- Frame and lower housing of an 8.2 kg robotic mower; IP44; 4,000 a year.
- Datum: ground under the blade axis; x across, y along, z up, in mm.
- Wheel bearing carriers: axes y ±87.5, z 75; 28 spigot, flange at x ±132.5, three screws on a 42.6 circle. Tyres 150 × 27, inner faces x ±130.5.
- Blade motor cup: 79.5 spigot, flange at z 68, four screws on a 95 circle. Blade 250 across, 42 to 48 high; shield it.
- Motor brackets: z 66, M4 at x ±62 and ±80, y 18 and 90; belt pull 280 N.
- Battery 138 × 69 × 58 at y −86; its strap's screws x ±83, y −111 and −61, z 66.
- Feeler pivots: 4 pins, y ±130, z 34, arms at x ±109.
- Bumpers: guided at x ±80, travel 12.
- Six grass sensor studs, M4: x 0 and ±43, y ±152.
- Shell screws: (±44, ±179) and (±148, 0), z 118. A gasketed lid closes the top.

Everything that must stay aligned meets here, so one moulding carries it all. PP-GF30 is stiff and, unlike nylon, doesn't swell with damp. The wall is 3 mm with 1° of draft, and the underside lies at z 55, clear above the blade.

The cavity forms the underside. A slide on each side forms the axle sockets and the feelers' pin holes. Ribs tie the floor to the central collar, which rises to z 68 for the motor cup. The brackets' M4 screws go into brass inserts, because plastic under a clamped bracket would creep and slacken the belt.

An arc at 131 mm radius shields the blade at each end. It stands 6 mm outside the tips and reaches down to z 38, below the lowest cut. Guards between the tyres follow them at 4 mm and end 20 mm above the ground. Hollow pedestals on ears outside the wall take the shell's screws, so none of them pierces the sealed room.

CAD program (build123d, mm):

```python
"""Tub."""

import math
from functools import cache
from build123d import *

SIDES = (1, -1)  # left, right
CORNERS = [(sx, sy) for sy in (-1, 1) for sx in SIDES]  # left front, right front, left rear, right rear
TONGUE_X = 80
GUIDE_Y, GUIDE_W, GUIDE_FOOT, GUIDE_SCREWS = (129, 153), 8, 47.3, (133.5, 148.5)
FEELER_D = 40
PIVOT_Y = 130
PIVOT_Z = 34
ARM_L = 56
ARM_W = 12
ARM_T = 5
ARM_IN = 109
FEELER_DROP, FEELER_RISE, RISE_STOP = 30, 32, (16, 26)  # the stop's ends, from the pivot
ARM_REST, ARM_LOW, ARM_HIGH = (math.degrees(math.asin((PIVOT_Z - FEELER_D / 2 + fall) / ARM_L)) for fall in (0, FEELER_DROP, -FEELER_RISE))
LUGS = (99.5, 115.1)
LUG_T = 3
PIN_D = 3.92
LUG_ROOT = 22
TUB_X, TUB_Y, TUB_R, TUB_WALL, TUB_UNDER, TUB_DRAFT = 122, 167, 18, 3, 55, 1
TUB_FLOOR, SEAM_Z, TUB_RIM, EAR_T = TUB_UNDER + TUB_WALL, 104, 108, 3
LID_SCREWS = [(x, sy * 177) for sy in SIDES for x in (-80, 0, 80)] + [(sx * 133, 0) for sx in SIDES]
SHELL_SCREWS = [(sx * 44, sy * 179) for sx, sy in CORNERS] + [(sx * 148, 0) for sx in SIDES]
SHELL_SEAT, PEDESTAL_D, PEDESTAL_BORE = 118, 11.6, 7.7  # hollow pedestals on the ears keep the shell's posts short
FUNNEL = (8, 9.6, 3)  # foot, mouth and height of the cone that leads each post onto its pedestal
GLAND = 1.15  # depth of the seats of 1.5 mm O-rings
GUARD_R, GUARD_FOOT, GUARD_REACH, GUARD_RIBS, GUARD_RIB_FOOT = 131, 38, 120, (-64.5, -21.5, 21.5, 64.5), 31
SIDE_GUARD_X, SIDE_GUARD_RIB, SIDE_GUARD_FOOT, SIDE_GUARD_TOE, SIDE_GUARD_WAIST, TYRE_GAP = (130.6, 134.4), 141, 20, 23, 70, 4
LANE_X, LANE_Y, LANE_Z = 92.5, -38, 86  # where the leads run, 10 mm inside the pulleys
WHEELBASE = 175
WHEEL_D = 150
AXLE_Y = WHEELBASE / 2
AXLE_Z = WHEEL_D / 2
CARRIER_D = 28
CARRIER_FACE = 132.5
CARRIER_PCR = 21.3
CARRIER_ANGLES = (90, 200, 340)
BRACKET_SEAT = 66
BRACKET_SCREWS = [(x, y) for x in (62, 80) for y in (18, 90)]
INSERT_D, INSERT_L, INSERT_FLANGE = 5.6, 6, (8, 0.8)  # M4 inserts: the bracket is clamped on their flanges, not on plastic
INSERT_SEAT = BRACKET_SEAT - INSERT_FLANGE[1]
CUP_Z = 68
COLLAR_R = 39.9
CUP_PCR = 47.5
PACK = (138, 69, 58)
PACK_Y = -86
HAT_SEAT = 66
HAT_SCREWS = [(sx * 83, sy * 25) for sx, sy in CORNERS]
SENSOR_Y = 148
SENSOR_Z = 60.5
ELECTRODES, ELECTRODE_Y = (-43, 0, 43), 152
PILOT, CLEAR, BOSS_D = 2.8, 3.9, 7.4


def tan(degrees):
    return math.tan(math.radians(degrees))


def polar(r, degrees):
    return r * math.cos(math.radians(degrees)), r * math.sin(math.radians(degrees))


def rod(d, z0, z1, at=(0, 0), draft=0.0):
    """A round pin along Z, d across at z0, that narrows towards z1 by its draft."""
    plane = Plane((*at, z0), x_dir=(1, 0, 0), z_dir=(0, 0, z1 - z0))
    length = abs(z1 - z0)
    return Solid.make_cone(d / 2, d / 2 - length * tan(draft), length, plane) if draft else Solid.make_cylinder(d / 2, length, plane)


def prism(outline, z0, z1, draft=0.0):
    """An outline set at z0 and drawn up or down to z1, narrowing by its draft."""
    face, way = outline.faces()[0], (0, 0, abs(z1 - z0))
    face = face if face.normal_at().Z > 0 else -face
    solid = Solid.extrude_taper(face, way, draft) if draft else Solid.extrude(face, way)
    return (solid if z1 > z0 else solid.mirror(Plane.XY)).moved(Location((0, 0, z0)))


def polygon(points, radius=0.0):
    with BuildSketch() as sketch:
        Polygon(*points, align=None)
        if radius:
            fillet(sketch.vertices(), radius)
    return sketch.sketch


def oblong(x0, x1, y0, y1, radius=0.0):
    (x0, x1), (y0, y1) = sorted((x0, x1)), sorted((y0, y1))
    return polygon([(x0, y0), (x1, y0), (x1, y1), (x0, y1)], radius)


def rib(x0, x1, y0, y1, z0, z1, draft=0.7, radius=0.0):
    """A drafted block with its root at z0."""
    return prism(oblong(x0, x1, y0, y1, radius), z0, z1, draft)


def turned(points):
    """A solid of revolution about Z from its half section (radius, z)."""
    with BuildPart() as part:
        with BuildSketch(Plane.XZ):
            Polygon(*points, align=None)
        revolve(axis=Axis.Z)
    return part.solid()


def level(shape, z):
    """The edges of a shape that lie flat at height z."""
    return [e for e in shape.edges() if all(abs((e @ t).Z - z) < 1e-3 for t in (0, 0.3, 0.7, 1))]


def across(x, y, z, way=1):
    """A place whose own Z points along X, outward on side 'way', and whose own Y points up."""
    return Location(Plane((x, y, z), x_dir=(0, way, 0), z_dir=(way, 0, 0)))


def tub_outline(grow):
    return oblong(-TUB_X - grow, TUB_X + grow, -TUB_Y - grow, TUB_Y + grow, TUB_R + grow)


def tub_body(inset, top):
    with BuildPart() as part:
        add(prism(tub_outline((top - TUB_UNDER) * tan(TUB_DRAFT) - inset), top, TUB_UNDER + inset, TUB_DRAFT))
        fillet(level(part.part, TUB_UNDER + inset), 4.5 - inset)
    return part.solid()


def ear(x, y, z0, z1, half=6):
    """A lug from the wall out to a screw at x, y."""
    way, reach, wall = (math.copysign(90, y), abs(y), TUB_Y) if y else (0 if x > 0 else 180, abs(x), TUB_X)
    with BuildSketch() as sketch:
        with Locations(Location((x, y), way)):
            Circle(half)
            Rectangle(reach - wall + 0.5, 2 * half, align=(Align.MAX, Align.CENTER))
    return prism(sketch.sketch, z0, z1, 2)


def gussets(x, y):
    """Two webs under a tub ear."""
    way, reach, wall = (math.copysign(90, y), abs(y), TUB_Y) if y else (0 if x > 0 else 180, abs(x), TUB_X)
    top, root = SEAM_Z - EAR_T + 0.2, wall - reach - 0.5
    with BuildPart() as part:
        with BuildSketch(Plane.XZ):
            Polygon((root, top), (1, top), (1, top - 1), (root, top - 17), align=None)
        extrude(amount=10, both=True)
    return [(part.solid() & rib(root - 1, 3, s * 3.9, s * 5.7, top, top - 18, 0.6)).moved(Location((x, y, 0), (0, 0, way))) for s in SIDES]


def axle_socket():
    """The seat of a bearing carrier about its own Z, from the middle of the wall: what is added and what is bored."""
    root, bore = TUB_X - 1, CARRIER_D + 0.15
    at = [polar(CARRIER_PCR, a) for a in CARRIER_ANGLES]
    adds = [rod(36.4, root, CARRIER_FACE, draft=0.6)] + [rod(BOSS_D + 0.3, root, CARRIER_FACE, p, 0.6) for p in at]
    cuts = [rod(bore + 0.3, CARRIER_FACE, TUB_X - 4, draft=0.55), rod(32.2, CARRIER_FACE, CARRIER_FACE - GLAND)] + [rod(PILOT, CARRIER_FACE, TUB_X - 0.4, p) for p in at]
    return adds, cuts


def feeler_fork(sx, sy):
    """Two lugs for the pivot pin, and the sloping rib that stops the arm as it rises."""
    y, root = sy * PIVOT_Y, TUB_UNDER + 1
    stop = [(y + sy * out, PIVOT_Z - out * tan(ARM_HIGH) + ARM_W / 2 / math.cos(math.radians(ARM_HIGH))) for out in RISE_STOP]
    with BuildPart() as side:
        with BuildSketch(Plane.YZ):
            with Locations((y, PIVOT_Z)):
                Circle(6)
            Polygon((y - 5.8, PIVOT_Z - 1.4), (y + 5.8, PIVOT_Z - 1.4), (y + LUG_ROOT / 2, root), (y - LUG_ROOT / 2, root), align=None)
            Polygon(*[*stop, (stop[1][0] + sy, root), (stop[0][0] - sy, root)][::sy], align=None)
        extrude(amount=200, both=True)
    lugs = [side.part & rib(sx * (x - 0.2), sx * (x + LUG_T + 0.2), y - 13, y + 13, root, 25, 0.55) for x in LUGS]
    return lugs + [side.part & rib(sx * (ARM_IN + 1), sx * (ARM_IN + ARM_T - 1), y + sy * 13, y + sy * 30, root, 25, 0.55)]


def between_tyres():
    """The side guard's outline, drawn out along X: it follows both tyres down to its toe, and tapers up to the tub's ear."""
    r = WHEEL_D / 2 + TYRE_GAP
    toe, waist = (AXLE_Y - math.sqrt(r * r - (AXLE_Z - z) ** 2) for z in (SIDE_GUARD_TOE, SIDE_GUARD_WAIST))
    neck = waist - (SEAM_Z - SIDE_GUARD_WAIST) * tan(3)
    with BuildPart() as part:
        with BuildSketch(Plane.YZ):
            with BuildLine():
                Polyline((-toe, SIDE_GUARD_TOE), (-toe, SIDE_GUARD_FOOT), (toe, SIDE_GUARD_FOOT), (toe, SIDE_GUARD_TOE))
                Polyline((waist, SIDE_GUARD_WAIST), (neck, SEAM_Z), (-neck, SEAM_Z), (-waist, SIDE_GUARD_WAIST))
                for s in SIDES:
                    RadiusArc((s * toe, SIDE_GUARD_TOE), (s * waist, SIDE_GUARD_WAIST), s * r)
            make_face()
        extrude(amount=200)
    return part.solid()


def blade_guard():
    """Shields the blade at the front and between the left wheels; the comb of ribs takes a knock before the grass electrodes do."""
    (inner, outer), middle = SIDE_GUARD_X, sum(SIDE_GUARD_X) / 2
    arc = turned([(GUARD_R - 0.2, TUB_UNDER + 1), (GUARD_R, GUARD_FOOT), (GUARD_R + 1.8, GUARD_FOOT), (GUARD_R + 2, TUB_UNDER + 1)])
    ribs = [rib(x - 1.3, x + 1.3, -math.sqrt((GUARD_R + 1) ** 2 - x * x), 1 - TUB_Y, TUB_FLOOR - 0.5, GUARD_RIB_FOOT, 0.55) for x in GUARD_RIBS]
    side = [between_tyres() & rib(inner, outer, -40, 40, SEAM_Z, SIDE_GUARD_FOOT, 0.55),
            rib(TUB_X - 1.5, middle, -1.3, 1.3, SEAM_Z - 1, TUB_FLOOR + 2, 0.55), rib(middle - 0.5, SIDE_GUARD_RIB, -1.5, 1.5, SEAM_Z - 1, SIDE_GUARD_FOOT + 0.5, 0.55)]
    return [arc & rib(-GUARD_REACH, GUARD_REACH, -150, -30, TUB_UNDER + 2, 30, 0.6), *ribs, *side]


def cable_forks():
    """Slotted posts that keep the battery's three leads and the rear sensors' lead away from the belts."""
    forks = []
    for at, turn, d, high in (((70, LANE_Y), 0, 2.2, 11), ((0, AXLE_Y), 90, 3.8, 5), ((-LANE_X, -20), 90, 3.8, 5)):
        post = rib(-1.3, 1.3, -5, 5, TUB_FLOOR - 1, LANE_Z + high, 0.55) - rib(-2, 2, -d / 2, d / 2, LANE_Z - d / 2, LANE_Z + high, -0.55)
        forks.append(Location(at, turn) * post)
    return forks


def floor_bosses():
    """x, y and top of the bosses for the motor cup's and the battery strap's screws."""
    return [(*polar(CUP_PCR, 45 + 90 * k), CUP_Z) for k in range(4)] + [(x, PACK_Y + y, HAT_SEAT) for x, y in HAT_SCREWS]


def floor_ribs():
    """The battery's cradle, the webs between the motor brackets' bosses, the rests of the sensor boards and the stiffeners."""
    root, x, y = TUB_FLOOR - 1, PACK[0] / 2 + 0.5, PACK[1] / 2 + 0.5
    ribs = [rib(-45, 45, PACK_Y + s * y, PACK_Y + s * (y + 2.2), root, TUB_FLOOR + 12) for s in SIDES]
    for s in SIDES:
        ribs.append(rib(s * x, s * (x + 2.2), PACK_Y - 25, PACK_Y + 25, root, TUB_FLOOR + 12))
        ribs += [rib(s * x0 - 1, s * x0 + 1, y0 + 4, y1 - 4, root, INSERT_SEAT) for (x0, y0), (_, y1) in zip(BRACKET_SCREWS[::2], BRACKET_SCREWS[1::2])]
        ribs += [rib(s * (COLLAR_R + 3), s * 90, ry - 1, ry + 1, root, TUB_FLOOR + 7) for ry in (-8, 8)]
        ribs.append(rib(s * 16 - 1, s * 16 + 1, COLLAR_R - 1, 128, root, TUB_FLOOR + 7))
        ribs += [rib(s * 96 - 1, s * 96 + 1, e * (SENSOR_Y - 10), e * (SENSOR_Y + 10), root, SENSOR_Z) for e in SIDES]
    return ribs


@cache
def make_tub():
    adds, cuts = axle_socket()
    sockets = [across(0, sy * AXLE_Y, AXLE_Z, sx) for sx, sy in CORNERS]
    electrodes = [(x, e * ELECTRODE_Y) for x in ELECTRODES for e in SIDES]
    inserts = [(sx * x, y) for sx in SIDES for x, y in BRACKET_SCREWS]
    foot, mouth_d, high = FUNNEL
    with BuildPart() as tub:
        add(tub_body(0, SEAM_Z))
        add(prism(tub_outline((SEAM_Z - TUB_UNDER) * tan(TUB_DRAFT)), SEAM_Z, TUB_RIM, 2))
        add(tub_body(TUB_WALL, TUB_RIM + 1), mode=Mode.SUBTRACT)
        # ears for lid and shell
        add([ear(x, y, SEAM_Z, SEAM_Z - EAR_T) for x, y in LID_SCREWS[:-2] + SHELL_SCREWS])
        add([web for at in SHELL_SCREWS for web in gussets(*at)])
        add([rod(PEDESTAL_D, SEAM_Z - 1, SHELL_SEAT + high, at, 0.55) for at in SHELL_SCREWS])
        add([rod(BOSS_D + 1, SEAM_Z - 1, SEAM_Z - 12, at, 1) for at in LID_SCREWS])
        add([rib(x - 1, x + 1, math.copysign(TUB_Y - 1, y), y, SEAM_Z - 1, SEAM_Z - 11) for x, y in LID_SCREWS[:-2]])
        # inside
        add([rod(2 * COLLAR_R + 8.8, TUB_FLOOR - 1, CUP_Z, draft=0.6), *floor_ribs(), *cable_forks()])
        add([rod(BOSS_D + 0.3, TUB_FLOOR - 1, top, (x, y), 0.6) for x, y, top in floor_bosses()])
        add([rod(2 * INSERT_D, TUB_FLOOR - 1, INSERT_SEAT, at, 0.6) for at in inserts])
        add([rod(9, TUB_FLOOR - 1, SENSOR_Z, at, 2) for at in electrodes])
        # outside
        add([place * solid for place in sockets for solid in adds])
        add([solid for corner in CORNERS for solid in feeler_fork(*corner)])
        add([Rot(0, 0, turn) * solid for turn in (0, 180) for solid in blade_guard()])
        add([rib(sx * TONGUE_X - GUIDE_W / 2, sx * TONGUE_X + GUIDE_W / 2, sy * GUIDE_Y[0], sy * GUIDE_Y[1], TUB_UNDER, GUIDE_FOOT, 0.55) for sx, sy in CORNERS])
        # bores, pilots and holes
        add([place * solid for place in sockets for solid in cuts], mode=Mode.SUBTRACT)
        add([rod(2 * COLLAR_R + 0.3, TUB_UNDER - 1, CUP_Z, draft=0.6), rod(2 * COLLAR_R + 5, CUP_Z, CUP_Z - 1.5)], mode=Mode.SUBTRACT)
        add([rod(PILOT, top, TUB_FLOOR - 0.8, (x, y)) for x, y, top in floor_bosses()], mode=Mode.SUBTRACT)
        add([rod(INSERT_D, INSERT_SEAT, INSERT_SEAT - INSERT_L - 1.2, at) for at in inserts], mode=Mode.SUBTRACT)
        add([rod(PILOT, GUIDE_FOOT, TUB_UNDER + 1.1, (sx * TONGUE_X, sy * y)) for sx, sy in CORNERS for y in GUIDE_SCREWS], mode=Mode.SUBTRACT)
        add([rib(sx * TONGUE_X - 2, sx * TONGUE_X + 2, sy * (GUIDE_SCREWS[0] + 3.8), sy * (GUIDE_SCREWS[1] - 3.8), GUIDE_FOOT, TUB_UNDER) for sx, sy in CORNERS], mode=Mode.SUBTRACT)
        add([across(0, sy * PIVOT_Y, PIVOT_Z, sx) * rod(PIN_D + 0.2, LUGS[0] - 1, LUGS[1] + LUG_T + 1) for sx, sy in CORNERS], mode=Mode.SUBTRACT)
        add([rod(PILOT + 0.1, SEAM_Z, SEAM_Z - 13, at, 0.55) for at in LID_SCREWS], mode=Mode.SUBTRACT)
        add([rod(PEDESTAL_BORE, SEAM_Z - EAR_T, SHELL_SEAT - EAR_T, at, 0.6) + rod(CLEAR + 0.5, SHELL_SEAT - EAR_T, SHELL_SEAT, at) for at in SHELL_SCREWS], mode=Mode.SUBTRACT)
        add([Pos(*at, SHELL_SEAT) * Solid.make_cone(foot / 2, mouth_d / 2, high) for at in SHELL_SCREWS], mode=Mode.SUBTRACT)
        add([rod(4.4, TUB_UNDER, SENSOR_Z, at) + rod(7.8, TUB_UNDER, TUB_UNDER + GLAND, at) for at in electrodes], mode=Mode.SUBTRACT)
    return tub.part


result = make_tub()
```
